- Takes 200 W from a sealed inverter into outside air; under 85 °C at 45 °C ambient.
- Datum: centre of the earthed mounting face, x right, z up.
- Closes a 330×272 mm window over foam squeezed to 2 mm. M4 screws and pillars: x ±174 at z ±29, ±87, ±145; x ±35, ±105 at z ±145.
- M3 transistors, pitch 26: 24 on a 750 V bus, x -143 to 143, z 24 and 124; 16 insulated by strips, x -147 to 35, z -124 and -16.
- Under each bus transistor: alumina plate 24×32×2.5, hole 4.5, centred at z 30 or 118.
- Transformer clamps, M4: x 70, 156 at z -103, -37.
- Board spacers, M4: x 0, ±158 at z 51, 97; x -158, -56, 26 at z -92, -48.
- Sensor, M3: x 120, z -1.
- Fans blow 150 m³/h upward. Room: 375 wide, 330 high, 90 deep.
- 20,000 a year.

The transistors sit on the sink itself, so no housing wall lies in the heat path. It has 26 fins, 77 mm high and 308 mm long: 26 x 2 x 0.077 x 0.308 = 1.23 m². At an estimated 15 W/m²K, 200 W raises it 200 / (1.23 x 15) = 11 K above the air. This is still to be tested.

6063 extrudes well and conducts better than a casting alloy. The fins taper from 3 to 2.4 mm at 14 mm pitch; gaps 11 mm wide and 77 mm deep can still be extruded. Only the mounting face is milled.

The base is 12 mm thick. Its holes are tapped 9.4 mm deep and end about 1 mm short of the fin side, so none leaks into the sealed space.

Each alumina plate lies in a pocket 0.5 mm deep, which locates it with 0.25 mm of play. Round each bus screw a relief, 10 mm wide and 3 mm deep, keeps the earthed sink 2.75 mm back from the plate's hole.

The part in CadQuery (millimetres):

```python
"""Heat sink.

The origin is the brief's datum, but y here is the brief's z: up. z = 0 is the mounting face, and the fins point to -z.
Heights in the constants are the inverter's own; the sink's centre lies at SINK_Z, which is taken off before anything is cut.
"""

import math
import cadquery as cq

PITCH = {3: 0.5, 4: 0.7, 5: 0.8, 6: 1, 8: 1.25}
SINK_Z = 367
SINK_W, SINK_L, SINK_BASE, SINK_H = 364, 308, 12, 89
FIN_ROOT, FIN_TIP, FIN_R, FIN_PITCH, FINS = 3, 2.4, 1, 14, 26
SINK_SIDE_HOLES = [(s * 174, SINK_Z + (k - 2.5) * 58) for k in range(6) for s in (-1, 1)]
SINK_HOLES = SINK_SIDE_HOLES + [(x, z) for x in (-105, -35, 35, 105) for z in (SINK_SIDE_HOLES[0][1], SINK_SIDE_HOLES[-1][1])]
SINK_TAP, SINK_DRILL = 9.4, 10.4
DEVICE_PITCH = 26
BATTERY_X, BATTERY_Z, BUS_Z = -56, 297, 441
MOSFETS = [(BATTERY_X + (k - 3.5) * DEVICE_PITCH, BATTERY_Z + z, turn) for z, turn in ((-54, 0), (54, 180)) for k in range(8)]
DC_ROW = [((k - 5.5) * DEVICE_PITCH, BUS_Z - 50, 0) for k in range(12)]  # PV boosts, buck-boost with balancer, and battery rectifier, four each
AC_ROW = [((k - 5.5) * DEVICE_PITCH, BUS_Z + 50, 180) for k in range(12)]  # three legs of four
BUS_DEVICES = DC_ROW + AC_ROW
DEVICES = MOSFETS + BUS_DEVICES
STRIP_W = 32
STRIP_SHIFT = 6
CERAMIC_W = 24
CERAMIC_R = 4
POCKET_DEPTH, POCKET_PLAY = 0.5, 0.25  # a pocket in the sink locates each plate
POCKET = (CERAMIC_W + 2 * POCKET_PLAY, STRIP_W + 2 * POCKET_PLAY, CERAMIC_R + POCKET_PLAY)
RELIEF_D, RELIEF_DEPTH = 10, 3  # round their screws in the sink, which gives 6.6 of creepage from the live tab
POWER_SPACERS = [(x, BUS_Z + z) for x in (-158, 0, 158) for z in (-23, 23)]
BATTERY_SPACERS = [(BATTERY_X + x, BATTERY_Z + z) for x in (-102, 0, 82) for z in (-22, 22)]
THERMISTOR = (120, 366)
TRANSFORMERS = [(113, BATTERY_Z + z) for z in (-33, 33)]
CLAMP_HOLES = 86
CLAMP_SCREWS = [(x + s * CLAMP_HOLES / 2, z) for x, z in TRANSFORMERS for s in (-1, 1)]


def about(origin, places):
    return [(place[0] - origin[0], place[1] - origin[1]) for place in places]


def turned(a, b, turn=0):
    cos, sin = math.cos(math.radians(turn)), math.sin(math.radians(turn))
    return round(a * cos - b * sin, 6), round(a * sin + b * cos, 6)


def around(origins, places):
    """The places about each origin, whose third number may turn it."""
    return [(x + a, z + b) for x, z, *turn in origins for a, b in (turned(*place, *turn) for place in places)]


def blind_thread(d, tapped, drilled):
    """The room that drill and tap leave under z = 0."""
    core = (d - PITCH[d]) / 2
    return (
        cq.Workplane("XZ")
        .polyline([(0, 0), (0, -drilled - core * math.tan(math.radians(20))), (core, -drilled), (core, -tapped), (d / 2, -tapped), (d / 2, 0)])
        .close()
        .revolve(360, (0, 0, 0), (0, 1, 0))
        .val()
    )


SINK_TAPS = {4: about((0, SINK_Z), SINK_HOLES + POWER_SPACERS + BATTERY_SPACERS + CLAMP_SCREWS), 3: about((0, SINK_Z), DEVICES + [THERMISTOR])}
SINK_RELIEFS, SINK_POCKETS = about((0, SINK_Z), BUS_DEVICES), about((0, SINK_Z), around(BUS_DEVICES, [(0, STRIP_SHIFT)]))
FIN_OUTLINE = [(-FIN_ROOT / 2, -SINK_BASE), (-FIN_TIP / 2, -SINK_H), (FIN_TIP / 2, -SINK_H), (FIN_ROOT / 2, -SINK_BASE)]

fins = [((k - (FINS - 1) / 2) * FIN_PITCH + x, z) for k in range(FINS) for x, z in FIN_OUTLINE]
sink = (
    cq.Workplane("XZ")
    .polyline([(-SINK_W / 2, 0), (-SINK_W / 2, -SINK_BASE), *fins, (SINK_W / 2, -SINK_BASE), (SINK_W / 2, 0)])
    .close()
    .extrude(SINK_L / 2, both=True)
    .edges("|Y")
    .edges("not (<X or >X)")
    .fillet(FIN_R)
)
for d, places in SINK_TAPS.items():
    hole = blind_thread(d, SINK_TAP, SINK_DRILL)
    sink = sink.cut(cq.Workplane("XY").pushPoints(places).eachpoint(lambda place: hole.moved(place)))

reliefs = cq.Workplane("XY").pushPoints(SINK_RELIEFS).circle(RELIEF_D / 2).extrude(-RELIEF_DEPTH)
pocket_w, pocket_l, pocket_r = POCKET
pockets = (
    cq.Workplane("XY")
    .pushPoints(SINK_POCKETS)
    .rect(pocket_w, pocket_l)
    .extrude(-POCKET_DEPTH)
    .edges("|Z")
    .fillet(pocket_r)
)

result = sink.cut(reliefs).cut(pockets)
```
